A robot finds its way with a camera that reads the texture of the floor. It needs a housing that keeps daylight off that patch and holds camera and lamp. Datum: the chassis floor's upper face, on the camera's axis, in mm.
- The chassis floor has a window 61 x 89 and M4 threads on a 38 x 108 pattern.
- The camera is 29 square and sits at height 55, looking down. Its lens is 14 across and 14 long, and its two M3 screws are 22 apart along the short side.
- The lamp is a circuit board 56 x 84 x 1.6 with a 32 hole for the lens. Its holes, on a 46 x 74 pattern, take 2.9 tapping screws. It lies below the camera's seat.
- The lamp's leads leave upward, 34 from the axis along the long side.
- Loads: its own parts and vibration only.
- Quantity: 100 a year.

Light-tight walls, hanging bosses and a camera seat in one piece would need a mould with a deep core. One hundred a year do not pay for it, so the part is printed from PA12 powder, ceiling down, and dyed black: undyed, 2.5 mm of white PA12 lets light through. The loads are small.

It is a box 66 x 94 x 55 mm with 2.5 mm walls. Its inside matches the 61 x 89 window, so the walls do not block the view. A 3 mm flange reaches out at the two ends for the four M4 screws.

The camera sits on the ceiling, with its lens through a 14.5 mm hole. The camera's screw heads lie within the lamp board's 32 mm hole. Four bosses, 7 mm across and 7 mm long, hang from the ceiling and carry the board, as 2.5 mm of ceiling is too thin for its tapping screws. Their 2.3 mm pilot holes run 1.5 mm into the ceiling, which gives the tapping screws more depth. A 12 mm hole lets the lamp's leads out.

CAD program (CadQuery, mm):

```python
"""Shroud."""

import cadquery as cq

THICK = 3
CLEAR = {2.5: 2.9, 3: 3.4, 4: 4.5, 5: 5.5, 6: 6.6, 8: 9}
SHROUD_L = 66
SHROUD_W = 94
SHROUD_H = 55
SHROUD_WALL = 2.5
SHROUD_SCREWS = (38, 108)
CAMERA_SCREW = 11
LENS_D = 14
LIGHT_SCREWS = (46, 74)
LIGHT_BOSS = 7
LIGHT_PORT = (0, 34)


def rounded_block(length, width, height, radius):
    return (
        cq.Workplane("XY")
        .box(length, width, height, centered=(True, True, False))
        .edges("|Z")
        .fillet(radius)
    )


def make_shroud():
    """Keeps daylight off the patch of floor that the camera reads."""
    ceiling = SHROUD_H - SHROUD_WALL
    floor_plane = cq.Workplane("XY")
    boss_plane = cq.Workplane("XY", origin=(0, 0, ceiling - LIGHT_BOSS))
    ceiling_plane = cq.Workplane("XY", origin=(0, 0, ceiling))

    flange = rounded_block(SHROUD_SCREWS[0] + 14, SHROUD_SCREWS[1] + 12, THICK, 5)
    cavity = rounded_block(
        SHROUD_L - 2 * SHROUD_WALL,
        SHROUD_W - 2 * SHROUD_WALL,
        ceiling,
        4 - SHROUD_WALL,
    )
    bosses = boss_plane.rarray(*LIGHT_SCREWS, 2, 2).circle(3.5).extrude(LIGHT_BOSS)

    return (
        rounded_block(SHROUD_L, SHROUD_W, SHROUD_H, 4)
        .union(flange)
        .cut(cavity)
        .union(bosses)
        .copyWorkplane(boss_plane)
        .rarray(*LIGHT_SCREWS, 2, 2)
        .circle(2.3 / 2)
        .cutBlind(LIGHT_BOSS + 1.5)
        .copyWorkplane(floor_plane)
        .rarray(*SHROUD_SCREWS, 2, 2)
        .circle(CLEAR[4] / 2)
        .cutBlind(12)
        .copyWorkplane(ceiling_plane)
        .circle((LENS_D + 0.5) / 2)
        .cutBlind(12)
        .copyWorkplane(ceiling_plane)
        .pushPoints([(CAMERA_SCREW, 0), (-CAMERA_SCREW, 0)])
        .circle(CLEAR[3] / 2)
        .cutBlind(12)
        .copyWorkplane(ceiling_plane)
        .pushPoints([(LIGHT_PORT[0], -LIGHT_PORT[1])])
        .circle(12 / 2)
        .cutBlind(12)
    )


result = make_shroud()
```
